Behind each limb of a transformer core there is a gap between the clamp beam and the yoke, just where the core's joints need pressing. Fill it.

Heights count from the yoke's middle toward its outer edge, and lengths from the limb's axis. The beam's steel web stands 21 mm from the board liner on the core. The liner ends at height 67.5 mm. A steel tie plate, 80 mm wide, lies on the same liner and ends at height 40 mm; it must stay free to move endways. At the outer limbs the core's flat face stops 67.5 mm beyond the axis. Longer spacers to the sides begin 102.5 mm from the axis.

Expect about 2 kN of clamping force, in transformer oil near 100 °C. The beam must not touch the core electrically. We need 1440 a year.

The piece works purely in compression and has to insulate, so it is a plain block of densified wood, which is stiff across its thickness and at home in hot oil. It is sawn from planed strip: only the 21 mm thickness matters, and the planer sets that for the whole strip.

The height is 18 mm. With the outer edge flush with the liner at 67.5 mm, the inner edge lies at 49.5 mm and clears the tie plate by 9.5 mm, so the plate can stretch under load without touching it.

The length is 120 mm, or 60 mm to each side of the limb. That stays 7.5 mm inside the end of the core's face at an outer limb, so one piece serves all three limbs. The pressure is 2000 / (120 × 18) = 0.9 MPa, which is light for this material.

The model, in OpenSCAD:

```openscad
// Joint spacer. x runs along the beam from the limb's axis, and z from the liner to the web; y = 0 lies at height 58.5, the middle of the piece.

$fn = 96;

packets = [[270, 37], [250, 63], [230, 80], [215, 89], [195, 100], [175, 109], [135, 122]];  // sheet width, outer face
stack = packets[len(packets) - 1][1];
web_x = 145;
liner_t = 2;
spacer_t = web_x - stack - liner_t;
joint_spacer = [120, 18, spacer_t];  // past the end of each tie plate

translate([-joint_spacer[0] / 2, -joint_spacer[1] / 2, 0])
    cube(joint_spacer);
```
